A round trim disc covers each side of a toy robot's head, where the front and rear shells meet. It should look like a machine's ear cover and stay upright.

Measured along the disc's axis from its outer rim, inward:

- The two shells close round the disc from front and rear. Together they form an opening of 19.6 mm, and behind it a groove of 21.6 mm diameter from 3.9 to 5.1 mm deep.
- The rear shell has a slot that reaches 10.6 mm from the axis. It is 1.6 mm wide at the seam and 1.3 mm at its end.
- The disc must not turn, fall out or rattle loudly.
- Load: fingers that press or twist it. Indoor use.
- 100,000 a year, two for each toy.

The groove can hold the disc without screw or glue, so the disc gets a flange: 21.4 mm across and 1 mm thick, with 0.1 mm of air all round. Once the shells close, it can't come out.

A nub 1.2 mm wide reaches 10.5 mm from the axis into the rear shell's slot and keeps the disc from turning.

ABS is moulded in an open-and-shut tool, parted behind the flange. The back is hollow. This leaves a face of about 1 to 2 mm and a skirt of about 1.2 mm, so the visible side is less likely to sink. The stepped rings, domed centre and two short slots all face outward and need no slide.

The gate is on a flat cut 0.5 mm into the flange's edge. Its stub then stays inside the flange's circle and doesn't jam in the groove.

The part in CadQuery (millimetres):

```python
"""Side disc."""

import math
import cadquery as cq

draft = 0.8
vestige = 0.5  # the room that a gate's stub needs
disc_base, disc_rim, disc_flange, disc_depth = 19.4, 16.6, 21.4, 4


def dome(start, end):
    """The middle and the end of an arc about a centre on the axis, which turns into a sphere."""
    (r0, z0), (r1, z1) = start, end
    centre = (r0 ** 2 - r1 ** 2 + z0 ** 2 - z1 ** 2) / (2 * (z0 - z1))
    r, z = (r0 + r1) / 2, (z0 + z1) / 2 - centre
    scale = math.hypot(r0, z0 - centre) / math.hypot(r, z)
    return (r * scale, centre + z * scale), end


def gate_flat(radius, back):
    """A drafted flat on a disc's flange, which keeps the gate's stub clear of the groove."""
    angle = math.radians(draft)
    plane = cq.Plane(origin=(radius - vestige, 0, back), xDir=(0, 1, 0), normal=(math.cos(angle), 0, math.sin(angle)))
    return cq.Workplane(plane).center(0, 0.5).rect(radius * 2, 3).extrude(2)


def make_side_disc():
    base, rim, flange, back = disc_base / 2, disc_rim / 2, disc_flange / 2, -disc_depth - 1
    disc = (
        cq.Workplane("XZ")
        .moveTo(0, -0.7)
        .threePointArc(*dome((0, -0.7), (6.8, -1.7)))
        .lineTo(base - 1.3, -2)
        .lineTo(base - 1.2, back)
        .lineTo(flange, back)
        .lineTo(flange - 0.02, -disc_depth)
        .lineTo(base, -disc_depth)
        .lineTo(base - 0.05, -1.2)
        .lineTo(rim, 0)
        .lineTo(rim - 0.9, 0)
        .lineTo(rim - 1, -0.6)
        .lineTo(6.8, -0.6)
        .lineTo(6.7, -0.1)
        .threePointArc(*dome((6.7, -0.1), (3.3, 0.6)))
        .lineTo(3.2, 0.3)
        .lineTo(2.9, 0.3)
        .lineTo(2.8, 0.7)
        .threePointArc(*dome((2.8, 0.7), (0, 0.9)))
        .close()
        .revolve(360, (0, 0, 0), (0, 1, 0))
    )
    # the nub that keys it
    nub = cq.Workplane("XY", origin=(-base, 0, -disc_depth)).rect(1.6, 1.2).extrude(disc_depth - 0.9, taper=1)
    slots = cq.Workplane("XY", origin=(0, 0, -0.3)).pushPoints([(0, 6.2), (0, -6.2)]).rect(0.9, 2).extrude(1.5)
    return disc.union(nub).cut(slots).cut(gate_flat(flange, back))


result = make_side_disc()
```
